- Closes the left side of a ball launcher's tilting head, so that recoil reaches both pivots. The wheels' motors hang on the opposite plate.
- Datum: tilt axis, head level; y rearward, z up, mm. The inner face stands 40 left of the middle.
- Left pivot: 12 spigot, 34 flange, four M4 screws on a 25 circle, at (0, 0).
- Two spacer bars with M8 end threads: (−2, 154) and (80, −26). A chute hinges on the lower one.
- Ball scoop: M4 screws at (57.2, −34.2) and (43.9, −38.5).
- Top bracket on the outer face: shares the upper M8 screw and has an M5 screw at (26, 138).
- Throwing wheels, up to 126 across, turn at (−22, ±82.5), 11 inside this plate. Their end screws and the balancing faces within radius 53 should stay reachable.
- Recoil on this pivot: 230 N a shot.
- 3,000 a year; dust and felt.

Recoil acts in the plane of this plate, where even a slim shape is stiff, so aluminium is enough and saves mass on a part that moves with every aim. I laser-cut 6.35 mm 6061, then ream, tap and countersink it in a jig and powder-coat it with the pivot's bore and all threads plugged, since a coat of 0.06 mm a side would keep the spigot out.

The pivot's spigot sits in a reamed 12.02 mm hole, which sets the tilt axis; its four M4 screws only clamp. The thickness gives them about nine turns of thread.

From the pivot the plate runs as a bowed arm up to the upper bar and as a short arm back to the lower one. Its edge stays more than 58 mm from either wheel's axis. This leaves both end screws and the balancing faces open from the side.

The bar holes are 9 mm. The lower bar's screw and the scoop's two screws are countersunk, and the bracket's M5 thread is cut in the plate.

The part in build123d (millimetres):

```python
"""Side plate. Carries the left pivot, and bows round both wheels."""

import math
from build123d import *

THIN = 1.52
THIN_R = 1.6
PLATE = 6.35
CLEAR = {3: 3.4, 4: 4.5, 5: 5.5, 6: 6.6, 8: 9}
SUNK = {4: 8.96, 8: 17.92}  # countersinks for ISO 10642
WHEEL_W = 58
BUSH_COLLAR = 9
MOTOR_SHOULDER = 8.5
HEAD_X = WHEEL_W / 2 + BUSH_COLLAR + MOTOR_SHOULDER
HOOD_SCREW = (26, 138)
TIES = ((-2, 154), (80, -26))
SCOOP_AT = (68, -19)
SCOOP_SLOPE = 18
SCOOP_EAR = (8, 36)
SCOOP_SCREWS = (14, 8)
UNIT_BORE = 12
PIVOT_SEAT = UNIT_BORE + 0.02
PIVOT_PCD = 25
PIVOT_HOLES = [(a * PIVOT_PCD / math.sqrt(8), b * PIVOT_PCD / math.sqrt(8)) for a in (-1, 1) for b in (-1, 1)]


def facing(origin, way, x=None):
    """A place whose z points that way."""
    return Plane(origin, x_dir=x, z_dir=way).location


def holes(places, d):
    """Round holes in the sketch at hand."""
    with Locations(*places):
        Circle(d / 2, mode=Mode.SUBTRACT)


def outline(*points):
    """A face from corners (x, y) or (x, y, radius)."""
    with BuildSketch() as shape:
        with BuildLine():
            Polyline(*(p[:2] for p in points), close=True)
        make_face()
        for x, y, *radius in points:
            if radius:
                fillet(shape.vertices().sort_by_distance((x, y, 0))[0], radius[0])
    return shape.sketch


def turned(*points):
    """A solid of revolution about z from corners (r, z) or (r, z, radius)."""
    with BuildPart() as solid:
        with BuildSketch(Plane.XZ):
            add(outline(*points))
        revolve(axis=Axis.Z)
    return solid.part


def countersink(d):
    """The cone for a screw's head, down from z = 0."""
    return turned((0, 0), (SUNK[d] / 2, 0), (0, -SUNK[d] / 2))


def side_view(place):
    return place.Y, place.Z


SCOOP = Plane(Pos(0, *SCOOP_AT) * Rot(SCOOP_SLOPE, 0, 0) * Pos(0, 0, -THIN))
SCOOP_HOLES = [side_view(SCOOP.from_local_coords((0, (s * SCOOP_SCREWS[0] - sum(SCOOP_EAR)) / 2, -THIN_R - SCOOP_SCREWS[1]))) for s in (1, -1)]
ARM_END = [(TIES[1][0] + 9, TIES[1][1] - 18, 13), (TIES[1][0] + 18, TIES[1][1] + 9, 13)]


def head_holes():
    """What both plates have, in the sketch at hand: the pivot's seat and threads, and holes for hood, tie bars and scoop."""
    holes([(0, 0)], PIVOT_SEAT)
    holes(PIVOT_HOLES, 4)
    holes([HOOD_SCREW], 5)
    holes(TIES, CLEAR[8])
    holes(SCOOP_HOLES, CLEAR[4])


def sunk_heads(side):
    """Countersinks in the outer face, for the lower bar's screw and the scoop's screws."""
    for d, places in ((8, TIES[1:]), (4, SCOOP_HOLES)):
        with Locations(*(facing((side * HEAD_X, *at), (side, 0, 0)) for at in places)):
            add(countersink(d), mode=Mode.SUBTRACT)


with BuildPart() as plate:
    with BuildSketch(Plane.YZ.offset(-HEAD_X)):
        front = [(-13, 166, 9), (-13, 146, 8), (43, 112, 50), (43, 48, 50), (-19, 19, 16), (-19, -18, 16), (16, -24, 30), (38, -50, 12)]
        add(outline(*front, *ARM_END, (42, 4, 12), (65, 44, 40), (65, 116, 40), (8, 166, 12)))
        head_holes()
    extrude(amount=PLATE)
    sunk_heads(-1)

result = plate.part
```
